Drivers read a small display through the roof of a portable charger's control box, and this part covers it. Take the centre of the roof opening, at the ceiling inside, as origin, with z up. The opening is 18.3 x 34.3 mm with 1.5 mm corners and narrows by 0.04 mm a side toward the top. The roof's outer surface, film included, lies at z = 4 and should stay flush. Below, the display's glass covers 23 x 34.5 mm, with its top at z = -2.2. On the ceiling, 32 x 60 mm round the opening's centre is free of ribs and bosses. The box lies in rain, and a car tyre may roll over it at 0.22 MPa. Temperatures run from -25 to +50 °C. Yearly need: 20,000.

Clear polycarbonate suits a window that a tyre may press on, and moulding gives plug and flange in one shot.

The part enters from inside. Its 18 x 34 mm plug leaves 0.15 mm a side at the ceiling and ends flush at z = 4. A flange of 23 x 39 mm is bonded to the ceiling, which also closes the gap to rain. At 1.2 mm thick it stays 1.0 mm above the display.

A solid block would be 5.2 mm thick and prone to sink marks in front of the display. It is hollowed from below, leaving a 1.5 mm face and 1.2 mm sides. As a strip across the 15.6 mm pocket, the face sees 0.75 x 0.22 x (15.6 / 1.5)² = 18 MPa, against about 60 for the material.

The tyre also pushes the window off its bond: 0.22 x 18 x 34 = 135 N on about 263 mm2, or 0.5 MPa.

The part in build123d (millimetres):

```python
"""Window."""

from build123d import *

DRAFT = 1
BOX_H = 50
CEILING = 46
WINDOW_L = 18
WINDOW_W = 34
WINDOW_LAP = 2.5
LENS_FLANGE = 1.2
ADD = Mode.ADD
CUT = Mode.SUBTRACT


def pad(outline, root, tip, mode=ADD, draft=DRAFT):
    """A pad or pocket along z that has the outline at its root and narrows toward its tip."""
    for face in outline.moved(Pos(0, 0, root)).faces():
        facing = face if face.normal_at().Z * (tip - root) > 0 else -face
        extrude(facing, abs(tip - root), taper=draft, mode=mode)


def oblong(length, width, radius=0, at=((0, 0),)):
    with BuildSketch() as outline:
        with Locations(*at):
            RectangleRounded(length, width, radius) if radius else Rectangle(length, width)
    return outline.sketch


with BuildPart() as window:
    pad(oblong(WINDOW_L + 2 * WINDOW_LAP, WINDOW_W + 2 * WINDOW_LAP, 3), 0, -LENS_FLANGE)
    pad(oblong(WINDOW_L, WINDOW_W, 1.5), 0, BOX_H - CEILING)
    pad(oblong(WINDOW_L - 2.4, WINDOW_W - 2.4, 0.6), -LENS_FLANGE, BOX_H - CEILING - 1.5, CUT)

result = window.part
```
